Please specify the line that brings water from a cooler's central fitting to the trough over a side pad. Both ends are straight spigots on one level axis, facing each other. The faces behind them are 285 mm apart.

Each spigot is 20 mm long and 11.5 mm thick. The fitting's has a barb of 12.4 mm; the trough's is plain. Fitting and trough are both screwed down afterwards and can't move apart.

The pump can build up no more than 0.1 bar at this height, even if the trough is blocked. The line hangs above wiring, so it mustn't drip. Assemblers push it on by hand, by the thousand: there are two in each cooler, 60,000 a year.

At 0.1 bar a soft hose seals by its own stretch, and clips would only add parts and time. The bore is 11 mm, so the 11.5 mm spigots stretch it by 4.5%: enough to grip, and still easy to push on by hand.

It is cut to 285 mm, the full distance between the two faces. With both ends against a face it can't creep off either spigot, not even the plain one. The water pushes with only about 1 N.

The wall is 1.5 mm, which makes it 14 mm outside. The material is TPE, soft enough to pass over the barb and close behind it. One plain section, extruded and cut to length, needs no mould.

The part in FreeCAD (millimetres):

```python
"""Side feed tube."""

import FreeCAD as App
import Part
from FreeCAD import Vector

HALF_W = 340
TROUGH_W = 32
TROUGH_IN = 24
FEED = 14
HOSE_WALL = 1.5
FITTING = 15
SIDE_FEED_L = HALF_W - TROUGH_IN - TROUGH_W / 2 - FITTING
diameter = FEED
length = SIDE_FEED_L

outer = Part.makeCylinder(diameter / 2, length)
bore = Part.makeCylinder(diameter / 2 - HOSE_WALL, length)
result = outer.cut(bore)

Part.show(result)
```
